Packs of 98 x 300 x 60 mm slide by hand into a drone's battery box, past guide faces that stand 3 mm away from them, and a lining must fill most of that space. Each pack has one face beside it, 11 mm high, and two above it, 6 mm wide, all straight for 305 mm from a line 30 mm inside the box's door end; nearer the door the side faces flare away from the pack. A 3.6 kg pack can push on a single strip at 3 g, and old packs swell by a millimetre or so. The strips stay in place as packs go in and out daily; 600 a year.

A rigid strip would jam a swollen pack, so this one is foam, stuck to the guide face. It is 2.5 mm thick in the 3 mm space. That leaves 0.5 mm for a new pack to slide, and a swollen one presses into the foam.

At 5 mm wide it fits the narrowest face, so one strip serves all six places. Its length is 285 mm. A pack at 3 g pushes with 106 N, under 0.1 MPa over that area.

A pack's leading edge could peel a square end off its face. The strip therefore starts 0.5 mm thick where the straight run does, 30 mm inside the door end, and rises to full height over 25 mm.

I cut it on its side from 5 mm sheet, so the laser shapes the ramp with the outline. The faces that are glued and rubbed are then cut edges, which the sheet's own backing doesn't cover. After cutting, transfer tape goes on the flat back, and slip film on the ramp and front, so that packs don't drag on bare foam. At about 0.1 mm each, they leave 0.3 mm of the 0.5 mm.

CAD program (build123d, mm):

```python
"""Bay lining. It is stuck on by its face y = 0, with its ramp toward the door."""

from build123d import *

LINING, LINING_RAMP = (285, 2.5, 5), 25  # foam faced with slip film, beside and over each pack; it gives way to a large or swollen one


def prism(sketch, start, end, mode=Mode.ADD, on=Plane.XY):
    extrude(on.offset(start) * sketch, end - start, dir=on.z_dir, mode=mode)


def shape(points, radius=0, inset=0):
    with BuildSketch() as flat:
        with BuildLine():
            Polyline(*points, close=True)
        make_face()
        if inset:
            offset(amount=-inset, kind=Kind.INTERSECTION)
        if radius:
            fillet(flat.vertices(), radius)
    return flat.sketch


def span(size, middle=0):
    return middle - size / 2, middle + size / 2


length, high, wide = LINING
with BuildPart() as lining:
    prism(shape([(0, 0), (length, 0), (length, high), (LINING_RAMP, high), (0, 0.5)]), *span(wide))

result = lining.part
```
